A disposable funnel screws onto GL45 glass bottles and must close them airtight by hand. This part makes that seal.

- It sits against a flat roof inside the funnel's screw collar; take the roof as datum.
- A ring 28.6 mm across stands 3.8 mm down from the roof, its end tapering to 27.2 mm. It must still project at least 1.5 mm past the seal, to guide the bottle's mouth.
- The collar has a GL45 thread, 45 x 4 mm, whose crests the part must pass during fitting.
- The bottle's mouth has a 30 mm bore, and its glass lip may be slightly uneven.
- Closing torque is 2 N m at most; suction in the bottle reaches 30 kPa.
- It must stay in place while the funnel is off the bottle, with no glue.
- Splashes of watery liquid, 4 to 40 °C, gamma sterilised, used once.
- Quantity: 50,000 a year.

Low hand torque and an uneven glass lip ask for something that gives easily. Closed-cell PE foam does, and air can't pass through its cells. A flat ring can be cut from sheet on a steel-rule die, with no mould to pay for.

The bore is 27.8 mm, 0.8 mm less than the guide ring, so the foam grips the ring by its own stretch. The ring's tapered end, at 27.2 mm, opens it during fitting. The outside is 42.2 mm, to pass the thread's crests and cover the glass lip from the 30 mm bore outwards.

The 2 mm thickness leaves 1.8 mm of the guide ring projecting. A squeeze of about a third, 0.7 mm, is intended to take up the unevenness of the glass; the torque that this needs is to be tested.

The part in OpenSCAD (millimetres):

```openscad
// Neck gasket.

$fn = 96;

gasket_r = 21.1;  // passes the thread's crests, and covers the GL45 lip
gasket_bore_r = 13.9;  // is stretched over the guide ring
gasket_t = 2;

linear_extrude(height = gasket_t)
    difference() {
        circle(r = gasket_r);
        circle(r = gasket_bore_r);
    }
```
